The body of a two-armed robot is a column of four welded steel posts, and this part closes its top and carries the beam that both arms bolt to. Measured from the column's centre, the 30 mm square posts end under it at x ±70, y ±118.5, and two 12 mm steel bars at x 70, y ±88; the beam above, 230 by 170 mm, has M10 threads at x ±100, y ±50 and a 130 mm cable opening in its middle. The part passes the body's side panels at y ±135 through notches 183 mm wide and covers the underside of each arm's root, where the outer shell, whose lower edge lies 6 mm above this part, leaves a gap 124 mm wide that ends at y ±225; an emergency stop loads it with 720 N m of tilt and 390 N m of twist, and 60 are needed a year.

The posts and bars are steel and end right under this part, so I weld it to them and make it of S235, laser-cut from 8 mm plate. Four 11 mm holes take M10 screws from below. In a sideways stop the two on one side pull with 720 / (2 × 0.1) = 3,600 N each, which is little for an M10, and the twist puts 390 / (4 × 0.112) = 870 N across each. The 1 mm of play in the holes takes up some of what welding moves.

A 130 mm hole continues the beam's cable opening. The outline is as wide as the beam, 230 mm, then narrows to 180 mm before it reaches the side panels, which leaves 1.5 mm a side in their notches. Beyond them it tapers to ends 112 mm wide at y ±217. These cover the gaps under the arms, and their tips stay 6 mm clear at each side and 8 mm at the end.

The model, in FreeCAD:

```python
"""Deck plate. The origin is on the floor, in the middle of the column; the plate lies 1322 to 1330 above it."""

import math
import FreeCAD as App
import Part
from FreeCAD import Vector

SHOULDER_Y = 395  # middle of the body to the arm's second joint
BASE_REACH = 310  # foot of the arm's root, on the beam, to that joint
CLEAR = {2.5: 2.9, 3: 3.4, 4: 4.5, 5: 5.5, 6: 6.6, 8: 9, 10: 11, 12: 13.5, 16: 17.5}
YOKE_END = 225
ARM_GAP = 62
TORSO = (-146, 124, 135, 380, 48, 30)
PANEL = 1.5
POST = 30
POST_X = 70
POST_Y = TORSO[2] - PANEL - POST / 2
CABLE_WAY = 130
DECK_Z = (1322, 1330)
BLOCK = (230, 2 * (SHOULDER_Y - BASE_REACH), 200)
BLOCK_BOLTS = [(x, y) for x in (-100, 100) for y in (-50, 50)]


def outline(points, z):
    """A face through corners, at height z; the third number rounds that corner."""
    arcs = []
    for before, p, after in zip(points[-1:] + points[:-1], points, points[1:] + points[:1]):
        corner, r = Vector(p[0], p[1], z), p[2]
        u = (Vector(before[0], before[1], z) - corner).normalize()
        v = (Vector(after[0], after[1], z) - corner).normalize()
        half_angle = u.getAngle(v) / 2
        reach = r / math.tan(half_angle)
        middle = corner + (u + v).normalize() * (r / math.sin(half_angle) - r)
        arcs.append((corner + u * reach, middle, corner + v * reach))
    edges = []
    for arc, following in zip(arcs, arcs[1:] + arcs[:1]):
        edges.append(Part.Arc(*arc).toShape())
        edges.append(Part.LineSegment(arc[2], following[0]).toShape())
    return Part.Face(Part.Wire(edges))


def deck_outline(z):
    quarter = [(BLOCK[0] / 2, 100, 10), (POST_X + 20, POST_Y + 8, 10), (POST_X + 20, POST_Y + 22, 10), (ARM_GAP - 6, YOKE_END - 8, 12)]
    half = quarter + [(-x, y, r) for x, y, r in reversed(quarter)]
    return outline(half + [(-x, -y, r) for x, y, r in half], z)


z = DECK_Z
thickness = z[1] - z[0]

plate = deck_outline(z[0]).extrude(Vector(0, 0, thickness))
holes = [Part.makeCylinder(CABLE_WAY / 2, thickness, Vector(0, 0, z[0]))]
holes += [Part.makeCylinder(CLEAR[10] / 2, thickness, Vector(x, y, z[0])) for x, y in BLOCK_BOLTS]

result = plate.cut(holes)
Part.show(result)
```
